- Carries the eight magnets of a servo rotor on its shaft and closes their magnetic circuit. The shaft is non-magnetic.
- Magnets: 38 mm long, 8.3 mm wide, 3.5 mm thick, flat underneath. Their round tops must lie at 13.7 mm radius.
- Shaft: 11.98 mm ground seat, to which the part is bonded, with a 15 mm collar at its rear end. The collar's front face is the datum.
- A 2 x 18 mm cross pin through the shaft has its axis 1.5 mm ahead of the datum. It sets the magnets' angle: one magnet's middle lies in line with it.
- The magnets start 0.8 mm ahead of the datum and need a positive stop there.
- Room: up to 39.5 mm ahead of the datum, inside the 28 mm band over the magnets.
- Peak torque 1.31 Nm, 4,000 rpm, 600 a year.

Flat magnets want flat seats. Taking 3.5 mm from the 13.7 mm top radius puts the seats 10.2 mm from the axis, an octagon of 20.4 mm across flats. Each flat is 8.45 mm wide for an 8.3 mm magnet.

With a 12 mm bore the wall is 4.2 mm. Half of each magnet's flux, from 4.15 mm of width, passes through it, so the steel sees about the magnet's own flux density and stays far from saturation. That allows 11SMnPb30, which turns well.

A rear lip, 23 mm across and 0.8 mm thick, stops the magnets. The sleeve is 39 mm long. A slot in its rear face, 2.03 mm wide and 2.8 mm deep, drops over the cross pin and leaves 0.3 mm beyond it, so the sleeve seats on the collar and not on the pin.

Bore and lip are turned first; flats and slot are milled afterwards.

The part in FreeCAD (millimetres):

```python
"""Rotor sleeve. A flat for each magnet, and a lip that they stop on.

z runs rearward from the sleeve's front end; the datum, the collar's front face, is at z = 39.
"""

import math

import FreeCAD as App
import Part
from FreeCAD import Vector

LEAD_IN = 0.3
POLES = 8
SLEEVE_BORE = 12
SLEEVE_AF = 20.4
SLEEVE_L = 39
SLEEVE_LIP = (23, 0.8)
PIN_SLOT = (2.03, 2.8)
BAND_D = 28


def section(outline):
    """The half section through (diameter, z) points, to be revolved about Z."""
    points = [Vector(d / 2, 0, z) for d, z in outline]
    return Part.Face(Part.makePolygon(points + points[:1]))


def recess(d, mouth, floor):
    """Section of a bore with a lead-in at its mouth."""
    inward = LEAD_IN if floor > mouth else -LEAD_IN
    return section([(0, mouth), (d + 2 * LEAD_IN, mouth), (d, mouth + inward), (d, floor), (0, floor)])


lip_d, lip_l = SLEEVE_LIP
slot_w, slot_depth = PIN_SLOT

corner_r = SLEEVE_AF / 2 / math.cos(math.pi / POLES)
angles = [(2 * i + 1) * math.pi / POLES for i in range(POLES)]
corners = [Vector(corner_r * math.cos(a), corner_r * math.sin(a), 0) for a in angles]
sleeve = Part.Face(Part.makePolygon(corners + corners[:1])).extrude(Vector(0, 0, SLEEVE_L))

lip = Part.makeCylinder(lip_d / 2, lip_l, Vector(0, 0, SLEEVE_L - lip_l))
sleeve = sleeve.fuse(lip).removeSplitter()

slot = Part.makeBox(BAND_D, slot_w, slot_depth, Vector(-BAND_D / 2, -slot_w / 2, SLEEVE_L - slot_depth))
sleeve = sleeve.cut(slot)

bore = recess(SLEEVE_BORE, SLEEVE_L, 0).revolve(Vector(0, 0, 0), Vector(0, 0, 1), 360)
sleeve = sleeve.cut(bore).removeSplitter()

result = sleeve
Part.show(result)
```
